The hollow input shaft of a strain wave gear bends two flexible ball bearings oval, so that the sleeve round them rises 0.4 mm at two lobes; it turns at 2,000 rpm with 1 N m, and 2.2 N m in an emergency stop. Measured up from the underside of the lower inner race, the races (bore 45.2 mm, outside 48.4 mm, 6.4 mm wide) and a 6 mm spacer end at 18.8 mm, a 6806 bearing (30 x 42 x 7 mm) starts at 21.2 mm, and a rotor bolts on at 28.2 mm with six M2.5 screws on a 25 mm circle; below, there is 4.8 mm of room. The bearings have 0.04 mm of play, the sleeve 0.01 mm, and the balls give 0.005 mm; a fixed 18 mm tube passes through, a puller must reach the lower race, and our grinders do only rounds and flats; 500 a year.

A 0.02 mm press uses half the bearings' play. The rest, with the sleeve's play and the balls' give, costs 0.02 mm of lift, so the cam itself lifts 0.42 mm: 46.06 mm over the lobes, 44.38 mm across. Four tangent arcs keep the perimeter of a 45.22 mm circle, so the races bend without stretching.

It is turned from 42CrMo4 bar. The oval can't be ground here, so it is fine-milled in one set-up with the 20 mm bore. The 30 mm hub is then ground from that bore, with a relief groove at its 35 mm shoulder for the wheel.

A 30 degree lead bends each round race as it goes on. The 47 mm flange stops the lower one, yet leaves a puller a ledge at the lobes. An annular recess 5 mm deep in the underside takes off inertia.

The part in build123d (millimetres):

```python
"""Cam."""

import math
from build123d import *

WAVE = 0.4  # the flexspline's lift on the long axis (Y), and its fall on the short one; the teeth run from 0.34 to 0.41
EDGE = 0.3  # chamfers and lead-ins
LEAD_ANGLE = 30  # to the axis, where a round ring is pushed onto an oval
HUB_THREAD = (2.5, 0.45, 6, 8, 2.9)  # M2.5 in the hub
DRILL_POINT = 140
BEARING_BORE = 45.2
INNER_W = 6.4
BEARING_PLAY = 0.04  # C4; the press takes half, and the rest lets the flexspline float across the lobes
FLEX_PLAY = 0.01  # a snug sliding fit on the outer races
CAM_PRESS = 0.02  # the bearings go on at 100 C; cold, each inner race holds about 0.5 kN along the axis
CAM_D = BEARING_BORE + CAM_PRESS  # the circle that has the oval's perimeter
BALL_GIVE = 0.005  # under the spring of outer race and flexspline
CAM_WAVE = WAVE + (BEARING_PLAY - CAM_PRESS + FLEX_PLAY) / 2 + BALL_GIVE
SPACER_W = 6
CAM_L = 2 * INNER_W + SPACER_W
CAM_LEAD = WAVE  # with the race's own chamfer, it bends a round race to the oval
SHOULDER_D = 35
SHOULDER_TOP = CAM_L + 2.4
HUB_D = 30  # k5; it suits a 6806 bearing of the joint, 30 x 42 x 7
HUB_TOP = SHOULDER_TOP + 7
HUB_BORE = 20  # H7
HUB_CIRCLE = 25
HUB_BOLTS = 6
HUB_ANGLE = 30
RELIEF_W = 1  # run-out for the grinding wheel
RELIEF_D = 29.6
FLANGE_D = 47  # leaves a puller a ledge of the inner race at both lobes
FLANGE_W = 1.5
BOSS_D = 26
BOSS_END = -FLANGE_W - 1.5
RECESS_D = 36  # takes inertia off the input
RECESS_DEPTH = 5


def lead_length(size):
    return size / math.tan(math.radians(LEAD_ANGLE))


def oval_arcs(wave):
    """The oval is four tangent arcs of 90 degrees, so that a circle bends to it without stretching.
    For each arc: its centre, what its radius gains on the circle's, and the angle at which it starts."""
    offset = wave / (1 - math.sqrt(0.5))
    return [(Vector(lobe * offset, 0).rotate(Axis.Z, start + 45), lobe * (wave - offset), start)
            for start, lobe in ((45, 1), (135, -1), (225, 1), (315, -1))]


def oval_outline(diameter, wave):
    """Start, end and radius of the four arcs that this circle is bent to, counter-clockwise."""
    outline = []
    for centre, gain, start in oval_arcs(wave):
        arm = Vector(diameter / 2 + gain, 0)
        outline.append((centre + arm.rotate(Axis.Z, start), centre + arm.rotate(Axis.Z, start + 90), arm.length))
    return outline


def tapped_hole(thread):
    """A blind tapped hole that goes down from the origin: countersink, thread, core and drill point."""
    d, pitch, depth, drilled, mouth = thread
    core = (d - pitch) / 2
    point = core / math.tan(math.radians(DRILL_POINT / 2))
    with BuildPart() as hole:
        with BuildSketch(Plane.XZ):
            Polygon((0, 0), (0, -drilled - point), (core, -drilled), (core, -depth), (d / 2, -depth),
                    (d / 2, (d - mouth) / 2), (mouth / 2, 0), align=None)
        revolve(axis=Axis.Z)
    return hole.part


hub_hole = tapped_hole(HUB_THREAD)
with BuildPart() as cam:
    with BuildSketch():  # the grinder does only rounds and flats: fine-milled with the bore, gauged and sorted
        with BuildLine():
            for start, end, radius in oval_outline(CAM_D, CAM_WAVE):
                RadiusArc(start, end, -radius)
        make_face()
    extrude(amount=CAM_L)
    top = cam.faces().sort_by(Axis.Z)[-1]
    chamfer(top.edges(), CAM_LEAD, lead_length(CAM_LEAD), reference=top)
    with BuildSketch(Plane.XZ):
        for diameter, low, high in ((BOSS_D, BOSS_END, -FLANGE_W), (FLANGE_D, -FLANGE_W, 0), (SHOULDER_D, 0, SHOULDER_TOP),
                                    (RELIEF_D, SHOULDER_TOP, HUB_TOP), (HUB_D, SHOULDER_TOP + RELIEF_W, HUB_TOP)):
            with Locations((0, low)):
                Rectangle(diameter / 2, high - low, align=Align.MIN)
    revolve(axis=Axis.Z)
    Hole(HUB_BORE / 2)
    rims = cam.edges().filter_by(GeomType.CIRCLE).group_by(Axis.Z)
    outer_rims = [rims.group(height).sort_by(SortBy.RADIUS)[-1] for height in (-FLANGE_W, SHOULDER_TOP)]
    chamfer(rims[0] + rims[-1] + outer_rims, EDGE)
    with BuildSketch(Plane.XY.offset(-FLANGE_W)):
        Circle(RECESS_D / 2)
        Circle(BOSS_D / 2, mode=Mode.SUBTRACT)
    extrude(amount=RECESS_DEPTH, mode=Mode.SUBTRACT)
    with Locations((0, 0, HUB_TOP)):
        with PolarLocations(HUB_CIRCLE / 2, HUB_BOLTS, HUB_ANGLE):
            add(hub_hole, mode=Mode.SUBTRACT)

result = cam.part
```
